- The user pulls this ring back, turns it to an f-number and lets go; it then limits how far the iris closes.
- Datum: rear face of the iris ring's grip, z = 0, forward positive; angles clockwise seen from the camera.
- Iris ring: 43.6 mm hub. A 1.5 mm lock pin at radius 23.7, 0°, stands 1.2 mm back from z = 0.
- Lock positions: 0, 6, 16, 29.5, 50 and 75.5° of turn, from f/22 to f/4. The f/22 mark lies at -19°.
- Sleeve: 51 mm outside, front end at z = -5.05. Three 2 mm plungers at radius 23.7 push forward with 6.5 N. A slot there, 2.2 mm wide and 3.4 mm deep, takes a 2 x 6 mm stop pin carried by this ring, at 142° when set to f/22.
- Pull needed: 1.8 mm. The focus ring begins at z = -22.9.
- A 2 N m twist puts 84 N on each pin.
- 10,000 a year.

A ring pulled by one side tends to jam, so I guide it at both ends. A land of 51.1 mm slides on the sleeve and a web of 43.7 mm on the hub, with their outer ends 19.85 mm apart. Between them the bore is relieved to 51.4 mm. Pulled back 1.8 mm, the skirt still clears the focus ring by 1.2 mm.

The web is 3.2 mm thick and starts 1.8 mm ahead of the sleeve, so the sleeve itself ends the pull. Six holes of 1.6 mm in its front face take the lock pin. The closest two are 6° apart, 2.5 mm at this radius, which leaves 0.5 mm between their 2 mm countersinks. The stop pin presses into a hole through the web: at 84 N it bears on the hole with about 120 MPa, which 6061-T6 aluminium carries.

The ring is turned and polished. A raised band, 53.6 mm across, is there for a knurl, and a vee line at -19° is the pointer.

The model, in CadQuery:

```python
"""Preset ring.

z runs forward from the lens's seating face on the camera; the brief's datum, the rear face of the iris ring's grip, is at z = 71.4.
"""

from math import asin, atan2, cos, degrees, radians, sin
import cadquery as cq

SLIDE = 0.1
EDGE, SMALL_EDGE = 0.3, 0.2
PIN_D = 2
LOCK_D = 1.5
INDEX = 56.5  # angle of the focus and aperture index
TICK_DEPTH, INDEX_L = 0.2, 6
F_NUMBERS = (4, 5.6, 8, 11, 16, 22)
BLADE_W = 5.5
BLADE_SPAN = 142
OPEN_D = 21
PIVOT_R = (OPEN_D + BLADE_W) / 2
SLEEVE_D = 51
COLLAR_REAR = 77
IRIS_GRIP_W = 5.5
IRIS_GRIP_FRONT = COLLAR_REAR - 0.1
IRIS_GRIP_REAR = IRIS_GRIP_FRONT - IRIS_GRIP_W
IRIS_HUB_D = 43.7
PRESET_D, KNURL_REAR, PRESET_SKIRT_D = 53.6, 66, 53
PRESET_R = 23.7
PRESET_T = 3.2
PRESET_REAR, LAND_W, PRESET_BORE = 51.5, 2.2, 51.4  # it slides on two greased lands 14.5 apart, on the sleeve and on the hub
LOCK_OUT = 1.2
LOCK_ANGLE, LOCK_HOLE, LOCK_SINK, LOCK_DEPTH = 0, LOCK_D + SLIDE, 2, LOCK_OUT + 0.3
LIMIT_ANGLE = 142
PRESET_FRONT = IRIS_GRIP_REAR - 0.05
PRESET_FLOOR = PRESET_FRONT - PRESET_T


def iris_turn(f_number):
    """How far the iris ring turns from full opening to this f-number, to half a degree."""
    swing = 2 * asin(OPEN_D * (1 - F_NUMBERS[0] / f_number) / 4 / PIVOT_R)
    chord, lean = 2 * sin(radians(BLADE_SPAN / 2)), radians(90 - BLADE_SPAN / 2) - swing
    return round(2 * (degrees(atan2(chord * sin(lean), 1 - chord * cos(lean))) % 360 - BLADE_SPAN)) / 2


IRIS_TURN = iris_turn(F_NUMBERS[-1])  # 75.5, for an opening of 21 down to 3.8
PRESETS = [IRIS_TURN - iris_turn(n) for n in F_NUMBERS]  # turn of the preset ring from f/22


def polar(r, angle):
    return r * cos(radians(angle)), r * sin(radians(angle))


LOCK_ANGLES, POINTER = [LOCK_ANGLE - turn for turn in PRESETS], INDEX - IRIS_TURN

skirt_r, band_r = PRESET_SKIRT_D / 2, PRESET_D / 2
land_r, relief_r, hub_r = (SLEEVE_D + SLIDE) / 2, PRESET_BORE / 2, IRIS_HUB_D / 2

# its raised band, smooth in this model, is to be diamond knurled; its skirt covers the plungers
ring = (
    cq.Workplane("XZ")
    .polyline([
        (skirt_r - SMALL_EDGE, PRESET_REAR),
        (skirt_r, PRESET_REAR + SMALL_EDGE),
        (skirt_r, KNURL_REAR),
        (band_r, KNURL_REAR + EDGE),
        (band_r, PRESET_FRONT - SMALL_EDGE),
        (band_r - SMALL_EDGE, PRESET_FRONT),
        (hub_r + EDGE, PRESET_FRONT),
        (hub_r, PRESET_FRONT - EDGE),
        (hub_r, PRESET_FLOOR + EDGE),
        (hub_r + EDGE, PRESET_FLOOR),
        (relief_r, PRESET_FLOOR),
        (relief_r, PRESET_REAR + LAND_W),
        (land_r, PRESET_REAR + LAND_W),
        (land_r, PRESET_REAR + SMALL_EDGE),
        (land_r + SMALL_EDGE, PRESET_REAR),
    ])
    .close()
    .revolve(360, (0, 0, 0), (0, 1, 0))
)

ring = (
    ring.faces(">Z")
    .workplane(origin=(0, 0, 0))
    .pushPoints([polar(PRESET_R, a) for a in LOCK_ANGLES])
    .cskHole(LOCK_HOLE, LOCK_SINK, 90, depth=LOCK_DEPTH)
    .pushPoints([polar(PRESET_R, LIMIT_ANGLE)])
    .hole(PIN_D)
)

# engraved vee line of the pointer
tick_r = skirt_r - TICK_DEPTH
tick = (
    cq.Workplane("XY", origin=(0, 0, PRESET_FRONT))
    .transformed(rotate=(0, 0, POINTER))
    .polyline([(tick_r, 0), (tick_r + 1, -1), (tick_r + 1, 1)])
    .close()
    .extrude(-INDEX_L)
)

result = ring.cut(tick)
```
